On a diesel pump in a car's engine bay, each cylinder head ends in a round steel boss, 26 mm in diameter and 12 mm tall, with a screw plug's open hexagon socket in its top. This part keeps salt water and dirt out of that socket; it goes on by hand, without tools, and must stay on under engine vibration from -30 to 100 °C. Screws round the foot of the boss need a straight way in for their driver, outside a circle of 36 mm, and 600,000 are needed a year.

A cap that holds by its own stretch needs no fastener, so I mould it in TPU, which is elastic enough to grip and tough enough to be pushed on cold.

The mouth is 26.2 mm wide and slips over the boss. The bore then narrows to 25.0 mm at the top, so the grip begins about 2 mm up and ends as a 4% stretch. The same taper draws the core out of the mould.

The heat asks for that much stretch. From 20 to 100 °C TPU grows by about 1.2% and the steel by 0.1%, so about 2.9% is left at the top, and the grip shrinks to the upper 7 mm. A bore of 25.5 mm at the top would start from 2% and keep only some 0.9%, over the upper 4 mm. TPU held hot relaxes further. Whether enough of the stretch lasts is still to be tested, by shaking caps that have aged hot on a boss.

The wall is about 1.2 to 1.3 mm throughout, so it cools evenly. A 34.5 mm brim gives fingers an edge to push on and stays inside the free circle. The top is closed and lies on the boss, which stops the cap at its depth.

The model, in CadQuery:

```python
"""Crown cap."""

import cadquery as cq

HEAD_TOP = 18
BOSS_D, BOSS_TOP = 26, 30
CROWN_D, CROWN_BRIM_D, CROWN_WALL = 28.5, 34.5, 1.2

CROWN_H = BOSS_TOP - HEAD_TOP
CROWN = [(0, CROWN_H + CROWN_WALL), (CROWN_D / 2 - 0.55, CROWN_H + CROWN_WALL), (CROWN_D / 2, 2.6), (CROWN_D / 2 + 0.6, 2.3), (CROWN_D / 2 + 0.7, CROWN_WALL),
         (CROWN_BRIM_D / 2, CROWN_WALL - 0.3), (CROWN_BRIM_D / 2, 0), (BOSS_D / 2 + 0.1, 0),
         (BOSS_D / 2 - 0.5, CROWN_H), (0, CROWN_H)]  # the bore's taper grips the boss, with a 4% stretch at the top

result = (
    cq.Workplane("XZ")
    .polyline(CROWN)
    .close()
    .revolve(360, (0, 0, 0), (0, 1, 0))
    .faces(">Z")
    .edges()
    .fillet(0.8)
)
```
